A palletizing robot stands on a square steel frame, and this is the upright at each of its four corners. It fills the 863 mm between a foot plate and a top plate. Uprights stand 800 mm apart, centre to centre, with the frame 880 mm square outside. Rails 80 mm wide and 80 high meet two adjacent faces of each upright, from 0 to 80 and from 783 to 863 mm above the foot plate. The robot puts an overturning moment of 20.6 kN m and a twist of 7.84 kN m on the frame, reversing with every cycle, in a dusty hall. We need 1200 a year.

The upright must match 80 mm rails on two faces, so I take 80 mm square tube in S235, which welds well and needs little more than sawing to 863 mm.

Overturning across the diagonal gives 20.6 / 1.13 m = 18 kN in one leg, about 7 MPa. Twist matters more. Each leg takes 7.84 / (4 x 0.566 m) = 3.5 kN sideways and bends over the 703 mm between the rails. With a 10 mm wall that gives about 30 MPa at the corner. This is low for steel that is welded at its most loaded ends and sees reversing load, and the thick wall also keeps the frame stiff.

Both ends are welded to the plates. A 6 mm hole through one wall, 300 mm up and clear of the rails, lets hot air out during welding.

The part in FreeCAD (millimetres):

```python
"""Pedestal leg."""

import FreeCAD as App
import Part
from FreeCAD import Vector

PEDESTAL_HEIGHT = 900
LEG_TUBE = (80, 80, 10, 15)
PEDESTAL_TOP = 22
FOOT_THICK = 15
LEG_LENGTH = PEDESTAL_HEIGHT - PEDESTAL_TOP - FOOT_THICK
LEG_VENT = (6, 300)  # lets the air out in welding


def rounded_bar(wide, high, corner, long):
    bar = Part.makeBox(wide, high, long, Vector(-wide / 2, -high / 2, 0))
    upright = [e for e in bar.Edges if e.BoundBox.ZLength > long / 2]
    return bar.makeFillet(corner, upright)


def box_tube(tube, long):
    wide, high, wall, corner = tube
    outside = rounded_bar(wide, high, corner, long)
    inside = rounded_bar(wide - 2 * wall, high - 2 * wall, corner - wall, long)
    return outside.cut(inside)


d, z = LEG_VENT
vent = Part.makeCylinder(d / 2, LEG_TUBE[2], Vector(0, LEG_TUBE[1] / 2, z), Vector(0, -1, 0))

result = box_tube(LEG_TUBE, LEG_LENGTH).cut(vent)
Part.show(result)
```
